Design the seat that carries a satellite antenna on top of its mast, on a crop-spraying drone. The mast is an upright 8 mm tube, and its axis is the datum. The antenna is a 45 g puck, 65 mm across, that must sit level and centred. Its underside is flat and has no screw holes. A cable leaves downward through an outlet whose nearest edge is 27 mm from the axis; keep clear of that.

There's a compass inside, so magnetic metal is out. Expect rotor vibration up to 60 Hz, sun, spray, and now and then a knock of 20 N from a careless hand. We make 300 drones a year with one each.

With no screw holes in the puck, it has to be stuck down, so the seat needs a flat disc of useful area. A 40 mm disc gives 1,257 mm² for double-sided tape and still stays 7 mm clear of the cable outlet.

Disc and stem are one turned piece of 6061, so the disc runs square to the bore and the puck sits level. Aluminium leaves the compass alone. The stem is 12 mm across, with an 8.1 mm blind bore 14 mm deep: the mast is bonded in and its end meets the floor, which sets the height without a gauge.

The disc's rim is 2 mm thick. A shallow cone beneath thickens it toward the stem, where a knock bends it most.

CAD program (OpenSCAD, mm):

```openscad
// Antenna dish.

$fn = 96;
eps = 0.01;

BOND = 0.1;  // play of a bonded or clamped tube in its bore
MAST_D = 8;
DISH_OUT = [[10, 0], [12, 1], [12, 14], [40, 16], [40, 18]];  // [diameter, z]
DISH_BORE = 14;

// A solid turned piece from its outside, given as [diameter, z] from the bottom up.
module turned(outside) {
    low = outside[0][1];
    high = outside[len(outside) - 1][1];
    rotate_extrude()
        polygon(concat(
            [[0, low]],
            [for (p = outside) [p[0] / 2, p[1]]],
            [[0, high]]
        ));
}

difference() {
    turned(DISH_OUT);
    // blind bore for the mast
    translate([0, 0, -eps])
        cylinder(d = MAST_D + BOND, h = DISH_BORE + eps);
}
```
